- One of two springs that throw open a small lid on a toy when its latch is released.
- It sits on the lid's hinge pin, 2 mm in diameter. All sizes are from the pin's axis.
- Along the pin there is 6.1 mm between the lid's ear and a fixed lug. Round the pin, 5.5 mm diameter is free.
- Fixed shelf: 2.45 mm below the axis, from 4.5 to 12.5 mm forward.
- With the lid shut, its underside bears on the spring 8.3 mm forward and 4.4 mm up. The lid opens by 90 degrees, upward and back.
- Torque: at least 20 N mm with the lid shut, and still some push when open.
- Thousands of openings, in dry rooms.
- 50,000 a year.

The spring must still push after the lid has turned 90 degrees, and has only 6.1 mm of pin, which calls for thin wire and many turns. I choose 0.6 mm spring steel wire, which has 4.3 mm mean diameter and nearly seven and a half turns when the lid is shut. The coil is then 5.5 mm long and 4.9 mm across, and unloaded it is 5.1 mm across, so it turns freely in its room and hangs loose on the pin.

About 107 mm of working wire gives 1,310 N mm² / 107 mm = 12.3 N mm per radian. Wound up by 105 degrees when shut, it gives 22 N mm; at 90 degrees open, 3 N mm remain. The shut stress is 22 / 0.0212 = 1,040 MPa, about half the strength of such wire.

Both legs are straight, 9 mm long and point forward when the lid is shut. One lies on the shelf; the other rises 13 degrees to the lid. The program draws this wound-up shape, and a spring coiled to it would not push at all. It must be coiled with 7.17 turns of 4.47 mm mean diameter, so that the upper leg, unloaded, stands 105 degrees further round, at 118 degrees from forward. The coil's hand is chosen so that shutting the lid winds it tighter.

The part in FreeCAD (millimetres):

```python
"""Left lid spring, drawn wound up as it sits under the shut lid, not as it is coiled.

Z is the pin's axis and runs to the toy's right, from the fixed lug to the lid's ear.
-X is forward and +Y is down; z = 0 is the middle of the wire that lies on the shelf.
"""

import FreeCAD as App
import Part
from FreeCAD import Vector

COIL_R = 2.15
COIL_WIRE = 0.6
COIL_TURNS = 7
COIL_PITCH = 0.66
COIL_LEG = 9
COIL_RISE = 13


def coil_sweep():
    """Degrees that a lid spring's wire runs round its pin."""
    return 360 * COIL_TURNS + 180 - COIL_RISE


hand = -1

helix = Part.makeHelix(COIL_PITCH, COIL_PITCH * coil_sweep() / 360, COIL_R, 0, hand < 0)
coil = helix.rotated(Vector(0, 0, 0), Vector(0, 0, 1), -90 * hand).Edges[0]
ends = (coil.FirstParameter, coil.LastParameter)
p0, p1 = (coil.valueAt(k) for k in ends)
start, end = (Vector(coil.tangentAt(k).x, coil.tangentAt(k).y, 0).normalize() for k in ends)

path = Part.Wire([
    Part.LineSegment(p0 - start * COIL_LEG, p0).toShape(),
    coil,
    Part.LineSegment(p1, p1 + end * COIL_LEG).toShape(),
])
profile = Part.Wire([Part.Circle(p0 - start * COIL_LEG, start, COIL_WIRE / 2).toShape()])
spring = path.makePipeShell([profile], True, True)

result = spring
Part.show(result)
```
